A toy quadcopter holds its height by a tiny air-pressure sensor on its flight board, and light or a draught from the rotors upsets the reading. This part shields the sensor while still letting the still-air pressure reach it. It stands on the flat board, centred over the sensor, and must leave a space 3 mm wide and 2 mm high above the board's face free for it. It carries no load apart from its own weight and the craft's vibration, and must not press on the sensor. 100,000 are needed a year, placed by hand at a bench.

Black open-cell foam suits this (a pale one this thin would let light through): it breaks up a draught and blocks light, yet air pressure passes through it. It is also soft enough not to load the board.

The pad is an arch, 6 mm wide and 4 mm high, with a 3 x 2 mm passage for the sensor. That leaves legs 1.5 mm wide to stick to the board and a roof 2 mm thick. The arch is cut as a profile from 3 mm strip and then stood on edge, so one stroke of a steel-rule die makes it, with no pocket to hollow out. The price of this is that the passage stays open at both ends, so some stray light and air can still enter there. How steady the reading is has to be tested in hover.

The model, in OpenSCAD:

```openscad
// Barometer pad. An arch of open-cell foam that keeps light and draughts off the barometer.
//
// Drawn lying down, as it is cut: the board's face is y = 0, +y points up from the board,
// and the passage runs along z, with the sensor's middle at x = 0, z = 1.5.

$fn = 96;

BAROMETER_PAD = [6, 4];
BAROMETER_ARCH = [3, 2];
BAROMETER_PAD_T = 3;

eps = 0.01;

module barometer_arch() {
    outer = BAROMETER_PAD[0];
    top = BAROMETER_PAD[1];
    inner = BAROMETER_ARCH[0];
    roof = BAROMETER_ARCH[1];

    difference() {
        translate([-outer / 2, 0]) square([outer, top]);
        translate([-inner / 2, -eps]) square([inner, roof + eps]);
    }
}

linear_extrude(height = BAROMETER_PAD_T) barometer_arch();
```
